In a swashplate pump a spring keeps nine slippers on a tilting plate. This part passes the spring's push from three pins to the retainer, a ring that tilts up to 18° while both turn with the shaft. Datum O is the point on the shaft's axis about which the retainer tilts.

- Retainer: conical seat, 21° to the axis, made to touch a sphere of 21.5 mm radius about O, on its front side.
- Pins: three, 3 mm thick, on 19.3 mm radius, ending level with O and pushing forwards with 440 N in all.
- Shaft: 18-tooth spline, 16/32 pitch, 30°, passing right through.
- Barrel: a 35 mm neck reaches to 7.5 mm in front of O, and needs 1.5 mm of free travel beyond that.
- Oil-wetted, 2,600 rpm, 2,000 a year.

A sphere lets the retainer tilt while the push stays central. The seat touches at 21° of latitude, and a tilt of 18° moves that line between 3° and 39°. So the sphere runs from the level of O to 13.5 mm in front of it, where the last contact lies.

The barrel's neck has to fit inside, so the rear is bored to 35.2 mm, 9.5 mm deep. That leaves 2 mm in front of the neck and a rim 3.9 mm wide for the pins to push on. The front wall is 4 mm thick and carries the spline, which only has to turn the guide and not drive the pump.

The wall beside the bore's floor is down to about 1.7 mm, and the sphere rubs at every turn. I therefore make it of 42CrMo4, turned, broached, hardened and ground on the sphere. The bore's corner has a 0.5 mm radius.

The part in CadQuery (millimetres):

```python
"""Ball guide."""

from math import acos, cos, pi, radians, sin, sqrt, tan
import cadquery as cq

MODULE = 25.4 / 16
BARREL_TEETH = 18
NECK = 35
GUIDE_R = 21.5
GUIDE_Z = (-13.5, 0)
GUIDE_FLOOR = -9.5


def spline_radii(teeth):
    """Root and tip radius of a flat-root spline."""
    return (teeth - 1.5) * MODULE / 2, (teeth + 0.75) * MODULE / 2


def spline_flanks(teeth, root, tip, play):
    """Three points on each involute flank, counter-clockwise; play thickens each tooth."""
    pitch_r, flanks = teeth * MODULE / 2, []
    involute = lambda r: tan(a := acos(pitch_r * cos(radians(30)) / r)) - a
    for tooth in range(teeth):
        for side in (-1, 1):
            radii = [root, (root + tip) / 2, tip][::-side]
            angles = [pi * (2 * tooth + 1) / teeth + side * ((pi * MODULE / 2 + play) / 2 / pitch_r + involute(pitch_r) - involute(r)) for r in radii]
            flanks.append([(r * cos(a), r * sin(a)) for r, a in zip(radii, angles)])
    return flanks


HUB_BORE = (BARREL_TEETH - 1) * MODULE
HUB_SPLINE = [p for flank in spline_flanks(BARREL_TEETH, HUB_BORE / 2, spline_radii(BARREL_TEETH)[1] + 0.25, 0.08) for p in flank]


def on_ball(r, z):
    return sqrt(r * r - z * z), z


GUIDE_BORE = NECK + 0.2

hub = cq.Workplane("XY").polyline(HUB_SPLINE).close().extrude(-GUIDE_R)

result = (
    cq.Workplane("XZ")
    .moveTo(0, GUIDE_Z[0])
    .lineTo(*on_ball(GUIDE_R, GUIDE_Z[0]))
    .threePointArc(on_ball(GUIDE_R, sum(GUIDE_Z) / 2), on_ball(GUIDE_R, GUIDE_Z[1]))
    .lineTo(GUIDE_BORE / 2, GUIDE_Z[1])
    .lineTo(GUIDE_BORE / 2, GUIDE_FLOOR + 0.5)
    .tangentArcPoint((GUIDE_BORE / 2 - 0.5, GUIDE_FLOOR), relative=False)
    .lineTo(0, GUIDE_FLOOR)
    .close()
    .revolve(360, (0, 0, 0), (0, 1, 0))
    .cut(hub)
)
```
